- Datum: plan centre at ground level, front −y, mm.
- Top of a child's brick-building robot: 4.85x1.8 studs, pitch 8, at least 6x6; 100 N hand.
- Base: 86x86, R12, z=28.5; lip 1.5 high, 1.2 to 2.2 inside the outline. Fill its 2.9 chin recess and rear notches (x=18.5, 7.6 wide; x=−18.5, 5 wide) down to z=23.6.
- Screws: 2.9 at (±32,±34.5,68); face frame 2.2 at (±16,−22.5,86.5), its braces push up at (±21.5,0) when a thumb presses an eye with 70 N.
- Face: 16 transducers (x=±13, z=65.5), photocell (z=80.5), 20.2-square lamp matrix (z=47.3).
- Each side: 4.9 pin holes, y=±4/±12 at z=38.3/78.3, and y=24 at z=46.3 to 70.3; ear peg 6.2 at y=−4, z=56, hooks 8.4 above (5 wide) and below (4 wide). Inside, a 59x48 plate, 1.2 thick at its top and 2.2 at its foot, slides up to z=82.5.
- USB: right, y=−20.4, 12 wide, top z=29.1. Steady the radio's top, 2 thick (−18.5,35.9,55.7); retain the cell, top z=40.8, rear end y=34.5.
- 20,000 yearly; three mould slides at most.

Brick studs need a stiff plastic that holds its size, and the volume pays for a mould, so this is injection-moulded ABS with 2.2 mm walls and 0.6° of draft.

It parts at z = 28.5 and the core draws downwards. The three slides go to the two sides' holes and the face. Everything inside therefore runs along the pull: the grooved rails for the side plates, a rib that ends 0.8 mm over the cell, and a forked rib that comes down over the radio's edge.

The roof takes 8 × 8 studs. Their outer edges lie 30.4 mm from the middle, and the flat ends at about 33 mm, where the 9 mm edge radius begins. A 2.6 mm hollow under each stud avoids a thick spot.

The transducer holes are 16.7 mm, which leaves 0.35 mm all round for scatter. In front of the lamp matrix the wall thins to 0.95 mm, so it shines through without a separate window, provided that the ABS is only lightly pigmented. Gussets stiffen the two face-frame bosses fore and aft.

The model, in CadQuery:

```python
"""Upper shell."""

from math import cos, radians, sin, tan
import cadquery as cq

SIDES = (-1, 1)  # right, left; the left side's holes and ear mirror the right's
WIDTH, DEPTH, CORNER_R = 86, 86, 12  # at the seam
SEAM, ROOF = 28.5, 94.5
ROOF_R = 9
WALL, RIB = 2.2, 1.2
DRAFT = 0.6  # degrees, on the deep faces
LIP, LIP_H, PLAY = 1, 1.5, 0.15  # stepped lip inside the seam
WAVE_END, WAVE_LOW_X, WAVE_LOW, WAVE_MID, WAVE_R = 23, 16.7, 3.2, 1.3, 6  # the wavy chin, down from the seam
WITNESS_Y, WITNESS_W, WITNESS_DEPTH = -30, 0.3, 0.1  # the mark where the side slides meet the cavity, as a groove
SLOPE = tan(radians(DRAFT))
SKIRT = WALL - LIP - PLAY
CEILING = ROOF - WALL
PITCH, STUDS, STUD_D, STUD_H, STUD_R = 8, 8, 4.85, 1.8, 0.2
DIMPLE_D = 2.6  # cores each stud from inside
PIN_D, PIN_DEPTH, PIN_Z, PIN_ROW, PIN_COLUMN = 4.9, 6.1, 58.3, 20, 24
PIN_LINE = [(k - 1.5) * PITCH for k in range(4)]
PIN_HOLES = [(y, z) for y in PIN_LINE for z in (PIN_ROW, -PIN_ROW)] + [(PIN_COLUMN, z) for z in PIN_LINE]
PLATE_T = 1.2
PLATE_HALF = 29.2
PLATE_HIGH = 24.2
RAIL_LOW, RAIL_T, RAIL_LIP, SNUG = 44, 1, 1.2, 0.05  # the rails that it slides into, and the play of what locates it
SMALL_PILOT = 1.8
SMALL_BOSS = 4.6
LARGE_PILOT = 2.4
LARGE_BOSS = 5.8
LEAD_IN, ROOT_R = 0.3, 0.5  # at the mouths of holes and the feet of bosses
TOWER_X = 32
TOWER_Y = 34.5
TOWER_SEAT = 68
TOWERS = [(sx * TOWER_X, sy * TOWER_Y) for sx in SIDES for sy in SIDES]
EAR_Y = -4
EAR_Z = 56
EAR_PEG_D = 6.2
PEG_PLAY = 0.12
HOOK_AT = 8.4
HOOK_T = 1.1
HOOK_BARB = 0.45
HOOK_ROOM = 1
HOOKS = ((90, 5), (-90, 4))  # direction and width at the wall: they differ, so that the ear goes in one way up
CATCH_AT = HOOK_AT + PLAY
EYE_Z = 65.5
EYE_SPAN = 26
EYE_HOLE = 16.7  # takes up the scatter of mouldings, dowels and soldering jig, so that the cans stay clear of the wall
PEEP_Z, PEEP_D = 80.5, 3
MATRIX_Z = 47.3
MATRIX_W = 20.2
PANE_T, PANE_MARGIN, PANE_BLEND = 0.95, 0.6, 3.5  # the matrix shines through a pane where the wall is thinned from inside
FRAME_TOP = 86.5
FRAME_SCREW_X = 16
FRAME_SCREW_Y = -22.5
BRACE_X = 21.5
BRACE_Y = 0
GUSSET_FRONT, GUSSET_REAR = 9, 16  # on the frame's roof bosses
FRAME_SCREWS = [(s * FRAME_SCREW_X, FRAME_SCREW_Y) for s in SIDES]
BRACE_PADS = [(s * BRACE_X, BRACE_Y) for s in SIDES]
BOARD_TOP = 18.2
USB_Y = -20.4
USB_PLAY = 0.3
USB_W = 12
USB_H = 10.9
SWITCH_X = 18.5
SWITCH_H = 6.4
KNOB_W = 3.6
SWITCH_TRAVEL = 3
SWITCH_Z = BOARD_TOP + SWITCH_H / 2
SWITCH_NOTCH_W, SWITCH_NOTCH_H = KNOB_W + SWITCH_TRAVEL + 1, KNOB_W + 0.8
LAMP_X, LAMP_NOTCH_W = -18.5, 5  # window of the two charge lamps
REAR_NOTCHES = ((SWITCH_X, SWITCH_NOTCH_W), (LAMP_X, LAMP_NOTCH_W))
RADIO_AT = (-18.5, 35.5)
RADIO_H = 35
RADIO_FOOT = 2.5
RADIO_CARRIER = 1.2
RADIO_T = 2
FORK_Y, FORK_DEPTH, FORK_FLARE = 31.5, 4, 1.2  # a forked rib of the shell steadies the radio's top edge
CELL_D = 18.4
CELL_UP = 13.4
KEEPER_GAP, KEEPER_Y, KEEPER_T = 0.8, 30, 1  # a rib over the cell's rear end keeps it in its clips in a fall
CELL_Z = BOARD_TOP + CELL_UP
KEEPER_Z = CELL_Z + CELL_D / 2 + KEEPER_GAP


def flank(side, x, y, z, lean=0):
    """A plane that faces out of the right (-1) or left (1) side, its y pointing up."""
    return cq.Plane(origin=(side * x, y, z), xDir=(0, side, 0), normal=(side, 0, lean))


def each_at(spots, z, shape):
    """Copies of a shape at the spots, at height z."""
    return cq.Workplane(origin=(0, 0, z)).pushPoints(spots).eachpoint(lambda loc: shape.moved(loc), True)


def hanging_bar(width, length, h):
    """A drafted bar down from z = 0, width by length at its root."""
    return cq.Workplane().rect(width, length).extrude(h, taper=DRAFT).rotate((0, 0, 0), (1, 0, 0), 180)


def post(d, h):
    """A drafted boss down from z = 0, d across at its tip."""
    return cq.Solid.makeCone(d / 2 + h * SLOPE, d / 2, h, cq.Vector(0, 0, 0), cq.Vector(0, 0, -1))


def footed_post(d, h):
    """The same boss with a radius at its foot."""
    foot = d / 2 + h * SLOPE
    rise = ROOT_R * (1 - sin(radians(DRAFT)))
    return (
        cq.Workplane("XZ")
        .lineTo(0, -h)
        .lineTo(d / 2, -h)
        .lineTo(foot - rise * SLOPE, -rise)
        .tangentArcPoint((foot + rise / cos(radians(DRAFT)), 0), relative=False)
        .close()
        .revolve(360, (0, 0), (0, 1))
        .val()
    )


def pilot(d, depth):
    """A drafted hole with a lead-in, up from z = 0."""
    hole = cq.Workplane(obj=cq.Solid.makeCone(d / 2, d / 2 - depth * SLOPE, depth))
    return hole.union(cq.Workplane(obj=cq.Solid.makeCone(d / 2 + LEAD_IN, d / 2 - LEAD_IN, 2 * LEAD_IN))).val()


def plan(inset):
    """The body's outline at the seam, drawn in by inset."""
    outline = cq.Sketch().rect(WIDTH - 2 * inset, DEPTH - 2 * inset).vertices().fillet(CORNER_R - inset)
    return cq.Workplane(origin=(0, 0, SEAM)).placeSketch(outline)


def hull(inset=0):
    """The skin of the shell, or the room inside it."""
    return plan(inset).extrude(ROOF - SEAM - inset, taper=DRAFT).edges(">Z").fillet(ROOF_R - inset)


def wave():
    """The outline of the chin below the seam, at y = 0."""
    half = [(WAVE_LOW_X, -WAVE_LOW), (WAVE_END, 0), (WAVE_END + WAVE_R, 0), (WAVE_END + WAVE_R, LIP_H)]
    outline = (
        cq.Workplane()
        .polyline(half + [(-x, z) for x, z in half[::-1]])
        .threePointArc((0, -WAVE_MID), half[0])
        .close()
        .val()
    )
    return (
        cq.Sketch()
        .face(outline)
        .vertices("not(<X or >X)")
        .fillet(WAVE_R)
        .reset()
        .push([(0, LIP_H)])
        .rect(WIDTH, 2 * LIP_H, mode="s")
    )


def hook_window(angle, width):
    """An opening through both sides for one of an ear's hooks."""
    inner, outer = HOOK_AT - HOOK_T - HOOK_ROOM, CATCH_AT + HOOK_BARB + PLAY
    return (
        cq.Workplane("YZ")
        .center(EAR_Y + (inner + outer) / 2, EAR_Z)
        .rect(outer - inner, width + PLAY)
        .extrude(WIDTH, both=True)
        .edges("|X")
        .fillet(PLAY)
        .rotate((0, EAR_Y, EAR_Z), (1, EAR_Y, EAR_Z), angle)
    )


def plate_blank(play, high):
    """A sleeve plate's slab, on the wall at z = 0. It narrows and thins toward its top, as the drafted rails do."""
    low = -PLATE_HIGH
    back = [(y, -PLATE_T - play - 2 * (PLATE_HIGH - y) * SLOPE) for y in (high, low)]
    front = [(side * (PLATE_HALF + play - y * SLOPE), y) for side, y in ((-1, low), (1, low), (1, high), (-1, high))]
    slab = cq.Workplane("YZ").polyline([(low, play), (high, play), *back]).close().extrude(WIDTH / 2, both=True)
    return slab.intersect(cq.Workplane().polyline(front).close().extrude(PIN_DEPTH, both=True))


def rails(side):
    """Two grooved ribs down a side wall, which hold a sleeve plate's edges to it, and a short one that stops its top."""
    down = PIN_Z - RAIL_LOW
    deep = WALL + (RAIL_LOW - SEAM) * SLOPE + PLATE_T + 2 * (PLATE_HIGH + down) * SLOPE + SNUG + RAIL_T
    edge, flare = PLATE_HALF + down * SLOPE + SNUG, 2 * (ROOF - RAIL_LOW) * SLOPE
    rib = hanging_bar(2 * deep + flare, RAIL_T + RAIL_LIP + flare, ROOF - RAIL_LOW)
    top = PIN_Z + PLATE_HIGH + SNUG
    stop = hanging_bar(2 * (WALL + PLATE_T + (ROOF - SEAM) * SLOPE), RIB + 2 * (ROOF - top) * SLOPE, ROOF - top)
    x, y = side * WIDTH / 2, edge + (RAIL_T - RAIL_LIP) / 2
    return (
        rib.translate((x, -y, ROOF))
        .union(rib.translate((x, y, ROOF)))
        .cut(cq.Workplane(obj=plate_blank(SNUG, ROOF - PIN_Z + WALL).val().moved(PLATE_AT[side])))
        .union(stop.translate((x, 0, ROOF)))
    )


def pane():
    """The recess behind the lamp matrix's pane; it runs out at the rim, so that the core draws it."""
    top = MATRIX_Z + MATRIX_W / 2 + PANE_MARGIN - SEAM
    low = -2 * WAVE_LOW
    outlines = []
    for depth, more in ((PANE_T, 0), (WALL + PLAY, PANE_BLEND)):
        plane = cq.Plane(origin=(0, depth - DEPTH / 2, SEAM), xDir=(1, 0, 0), normal=(0, -1, SLOPE))
        high = top + more
        foot = MATRIX_W / 2 + PANE_MARGIN + more + top * SLOPE
        head = foot - (high - low) * SLOPE
        corners = [(-foot, low), (foot, low), (head, high), (-head, high)]
        outlines.append(cq.Wire.makePolygon([plane.toWorldCoords(p) for p in corners], close=True))
    return cq.Workplane(obj=cq.Solid.makeLoft(outlines, True))


def rear_rib(x, y, low):
    """A drafted rib down the rear wall, which ends at the height low."""
    flare = 2 * (ROOF - low) * SLOPE
    return hanging_bar(KEEPER_T + flare, DEPTH / 2 + flare, ROOF - low).translate((x, y + DEPTH / 4, ROOF))


def radio_fork():
    """A rib down the rear wall, whose flared slot comes down over the radio's top edge."""
    x, y = RADIO_AT[0], RADIO_AT[1] + (RADIO_T - RADIO_CARRIER) / 2
    low = BOARD_TOP + RADIO_FOOT + RADIO_H - FORK_DEPTH
    gap = RADIO_T / 2 + PLAY
    half = [(gap + FORK_FLARE, 0), (gap + FORK_DEPTH * SLOPE, 2 * FORK_FLARE), (gap, FORK_DEPTH + 2 * PLAY)]
    slot = (
        cq.Workplane("YZ", origin=(x, 0, 0))
        .polyline([(y + u, low + v) for u, v in half] + [(y - u, low + v) for u, v in half[::-1]])
        .close()
        .extrude(WALL, both=True)
    )
    return rear_rib(x, FORK_Y, low).cut(slot)


PLATE_AT = {s: cq.Location(flank(s, WIDTH / 2 - WALL - (PIN_Z - SEAM) * SLOPE, 0, PIN_Z, SLOPE)) for s in SIDES}

studs = (
    cq.Workplane(origin=(0, 0, ROOF))
    .rarray(PITCH, PITCH, STUDS, STUDS)
    .circle(STUD_D / 2)
    .extrude(STUD_H)
    .edges(">Z")
    .fillet(STUD_R)
)
# The hollows under the studs
dimples = cq.Workplane(origin=(0, 0, CEILING)).rarray(PITCH, PITCH, STUDS, STUDS).circle(DIMPLE_D / 2).extrude(WALL)

deep = CEILING - FRAME_TOP - ROOT_R
gusset = (
    cq.Workplane("YZ")
    .polyline([(-GUSSET_FRONT, 0), (-SMALL_PILOT, -deep), (SMALL_PILOT, -deep), (GUSSET_REAR, 0)])
    .close()
    .extrude(RIB, both=True)
    .intersect(hanging_bar(RIB, DEPTH, deep))
)

# Leaves a rib down the rear wall, which ends over the cell
room = hull(WALL).cut(rear_rib(0, KEEPER_Y, KEEPER_Z)).cut(radio_fork())
for side in SIDES:
    room = room.cut(rails(side))

shell = hull().cut(room)
# Rebate for the base's lip
shell = shell.cut(plan(SKIRT).extrude(LIP_H + PLAY))
# Wavy chin
shell = shell.union(cq.Workplane("XZ", origin=(0, -DEPTH / 2, SEAM)).placeSketch(wave()).extrude(-SKIRT))
shell = shell.cut(pane())
# Top of the USB opening
shell = shell.cut(
    cq.Workplane(origin=(-WIDTH / 2, USB_Y, BOARD_TOP + USB_PLAY))
    .box(2 * WALL, USB_W + 3 * USB_PLAY, USB_H, centered=(True, True, False))
)
# Tongues that close the notches of the switch and the charge lamps
for x, width in REAR_NOTCHES:
    tongue = hanging_bar(width - PLAY, SKIRT, SEAM - SWITCH_Z - SWITCH_NOTCH_H / 2)
    shell = shell.union(tongue.translate((x, DEPTH / 2 - SKIRT / 2, SEAM)))
# Studs
shell = shell.union(studs).cut(dimples)
shell = shell.cut(
    cq.Workplane("XZ", origin=(0, -DEPTH / 2, 0))
    .pushPoints([(-EYE_SPAN / 2, EYE_Z), (EYE_SPAN / 2, EYE_Z)])
    .circle(EYE_HOLE / 2)
    .extrude(-2 * WALL)
)
shell = shell.cut(
    cq.Workplane("XZ", origin=(0, -DEPTH / 2, 0)).pushPoints([(0, PEEP_Z)]).circle(PEEP_D / 2).extrude(-2 * WALL)
)
# Pin holes through both sides, and the holes for each ear's peg and hooks
shell = shell.cut(
    cq.Workplane("YZ")
    .pushPoints([(y, PIN_Z + z) for y, z in PIN_HOLES])
    .circle(PIN_D / 2)
    .extrude(WIDTH, both=True)
)
shell = shell.cut(
    cq.Workplane("YZ").pushPoints([(EAR_Y, EAR_Z)]).circle(EAR_PEG_D / 2 + PEG_PLAY).extrude(WIDTH, both=True)
)
for angle, width in HOOKS:
    shell = shell.cut(hook_window(angle, width))
# Witness lines
for side in SIDES:
    shell = shell.cut(
        cq.Workplane(flank(side, WIDTH / 2, WITNESS_Y, SEAM, SLOPE))
        .box(WITNESS_W, 2 * (ROOF - ROOF_R - SEAM), 2 * WITNESS_DEPTH)
    )
# Gussets fore and aft of the face frame's bosses
shell = shell.union(each_at(FRAME_SCREWS, CEILING, gusset.val()))
# Bosses for the base's and the face frame's screws, and two that back the frame's braces, lower by its draft
pad_tip = FRAME_TOP - (BRACE_Y - FRAME_SCREW_Y) * SLOPE
for spots, tip, boss, boss_d, pilot_d in (
    (TOWERS, TOWER_SEAT, post, LARGE_BOSS, LARGE_PILOT),
    (FRAME_SCREWS, FRAME_TOP, footed_post, SMALL_BOSS, SMALL_PILOT),
    (BRACE_PADS, pad_tip, post, SMALL_BOSS, SMALL_PILOT),
):
    shell = shell.union(each_at(spots, CEILING, boss(boss_d, CEILING - tip)))
    shell = shell.cut(each_at(spots, tip, pilot(pilot_d, CEILING - tip - ROOT_R)))

result = shell
```
